- This piece finishes the top of a siphon pump's barrel and guides the plunger back in after washing.
- Datum: the barrel's upper end, z = 0, up positive.
- Barrel: acrylic, 21 mm outside, 18 mm bore, countersunk to 19.2 mm at the mouth. The joint is permanent.
- Plunger: a soft lip seal up to 18.8 mm across enters from above, often off centre. Behind it follow a 10 mm tube and a 13 mm elbow leg.
- Stop: the elbow's horizontal arm, 10.5 mm thick, comes down onto the top of this piece at z = 8, with up to 30 N.
- Air above the piston must escape freely.
- The piece must not slip through a 26 mm vessel neck.
- Wet, cold, food contact; 50,000 a year.

ABS takes solvent cement and bonds to acrylic, so the collar is an ABS injection moulding. Its socket is 10.5 mm deep and tapers from 21.18 mm at the mouth to 20.96 mm at the shoulder, so it closes on the tube as it goes home.

Above the shoulder, a funnel narrows from 24.5 to 19 mm and centres the seal. The 19 mm throat is wider than the 18.8 mm lip and narrower than the barrel's 19.2 mm mouth, so the lip meets no ledge on the way down. Round the 10 mm tube the throat leaves 4.5 mm a side for air.

The outside flares from 24 mm to a 28 mm rim, too wide for the 26 mm neck. The rim's top is the landing for the elbow's arm. The mould parts at the rim's rounded bead, and the two cores meet at the shoulder, so everything draws straight.

The model, in CadQuery:

```python
"""Collar. Flared sleeve; its funnel leads the piston's lip into the barrel and vents the room above it.

The origin is at the sleeve's lower end; the barrel's upper end, the brief's datum, lies at z = 10.5 here.
"""

from math import radians, tan
import cadquery as cq

RISER = 440
DRAFT_ANGLE = 0.6  # on bores and walls, a side
DRAFT = tan(radians(DRAFT_ANGLE))
SOCKET_GRIP = 0.02  # a side: each cement socket closes on its tube at the floor
BARREL_D = 21
BARREL_L = 410
COLLAR_D, COLLAR_H, COLLAR_WAIST_D, COLLAR_FLARE_D = 24, 18.5, 24.8, 26.5
RIM_D, RIM_H, FUNNEL_D = 28, 2, 24.5
FUNNEL_THROAT, FUNNEL_LAND = 19, 0.6  # wider than the fitted seal, narrower than the barrel's mouth
FOOT_H = 11
FOOT_SOCKET = 8
CAP_H = 16.5
INLET_GAP = 2.5
FOOT_Z = CAP_H + INLET_GAP + FOOT_H - FOOT_SOCKET
COLLAR_Z = RISER - COLLAR_H
COLLAR_SOCKET = FOOT_Z + BARREL_L - COLLAR_Z


def socket(tube_d, floor, mouth):
    """Wall of a drafted cement socket as (r, z), from its floor to its mouth."""
    r = tube_d / 2 - SOCKET_GRIP
    return [(r, floor), (r + DRAFT * abs(mouth - floor), mouth)]


under_rim = COLLAR_H - RIM_H
waist = (COLLAR_WAIST_D / 2, COLLAR_H / 2)
crown = ((RIM_D - RIM_H) / 2, COLLAR_H)
socket_floor, socket_mouth = socket(BARREL_D, COLLAR_SOCKET, 0)

# the rim's underside curves out from the flare and stands upright at the widest point
rim_out = (RIM_D - COLLAR_FLARE_D) / 2
under_rim_r = (rim_out**2 + (RIM_H / 2) ** 2) / (2 * rim_out)

result = (
    cq.Workplane("XZ")
    .moveTo(FUNNEL_D / 2, COLLAR_H)
    .lineTo(FUNNEL_THROAT / 2, COLLAR_SOCKET + FUNNEL_LAND)
    .lineTo(FUNNEL_THROAT / 2, COLLAR_SOCKET)
    .lineTo(*socket_floor)
    .lineTo(*socket_mouth)
    .lineTo(COLLAR_D / 2, 0)
    .lineTo(*waist)
    .tangentArcPoint((COLLAR_FLARE_D / 2, under_rim), relative=False)
    .radiusArc((RIM_D / 2, COLLAR_H - RIM_H / 2), -under_rim_r)
    .tangentArcPoint(crown, relative=False)
    .close()
    .revolve(360, (0, 0, 0), (0, 1, 0))
)
```
